A servo link moves the slide of a small carburettor. It snaps onto a ball, and this part carries that ball on the slide's stem.

- Stem: hollow aluminium, 6.46 mm diameter, wall about 1.1 mm. Only the last 5.9 mm of its length is free.
- The link's cup takes a 4 mm ball. Its centre must be 10 mm from the stem's axis.
- The cup needs room to swivel round the ball.
- Link force: up to 30 N both ways along the stem.
- The driver must be able to set the ball's angle round the stem, and take the part off to change the rubber boot behind it. An M3 × 3 set screw is in stock.
- Vibration, dust, fuel.
- 20,000 a year.

Ball, neck and clamp ring share one axis, so the part can be turned in one piece from 6061 bar. The sides are then cut to 5.5 mm, within the 5.9 mm of free stem, and the 6.5 mm stem hole is drilled across.

The ring is a 10 mm ball shape, which leaves 1.75 mm of wall beside the stem at its middle and 0.9 mm at its edges. Opposite the link's ball a 4.8 mm boss, reaching 7 mm from the axis, gives the M3 set screw 3.75 mm of thread. Loosening it frees both angle and position.

Toward the link's ball a cone runs down to a 2.2 mm neck, thin enough for the cup to swivel. The neck starts 3 mm below the ball's centre, so 30 N bends it with 90 N mm, or 86 MPa. That is about a third of the alloy's yield strength.

CAD program (CadQuery, mm):

```python
"""Ball collar."""

from math import sqrt
import cadquery as cq

stem_d = 6.5
collar_ball = 10
collar_w = 5.5
ball_d = 4
ball_at = 10
needle_thread = (3, 0.5)


def on_ball(ball, d):
    """How far from its centre a ball has the diameter d."""
    return sqrt(ball**2 - d**2) / 2


collar_outside = (
    cq.Workplane("XZ")
    .moveTo(0, -7)
    .lineTo(4.8 / 2, -7)
    .lineTo(4.8 / 2, -on_ball(collar_ball, 4.8))
    .threePointArc((collar_ball / 2, 0), (4.4 / 2, on_ball(collar_ball, 4.4)))
    .lineTo(2.2 / 2, ball_at - 3)
    .lineTo(2.2 / 2, ball_at - on_ball(ball_d, 2.2))
    .threePointArc((ball_d / 2, ball_at), (0, ball_at + ball_d / 2))  # the 4 mm ball takes the throttle link's cup
    .close()
    .revolve(360, (0, 0, 0), (0, 1, 0))
)

stem_bore = cq.Workplane("XZ").circle(stem_d / 2).extrude(collar_w, both=True)
needle_hole = cq.Workplane("XY").circle(needle_thread[0] / 2).extrude(-collar_ball)

collar = (
    collar_outside
    .intersect(cq.Workplane("XY").box(2 * collar_ball, collar_w, 4 * ball_at))
    .cut(stem_bore)
    .cut(needle_hole)
)

result = collar
```
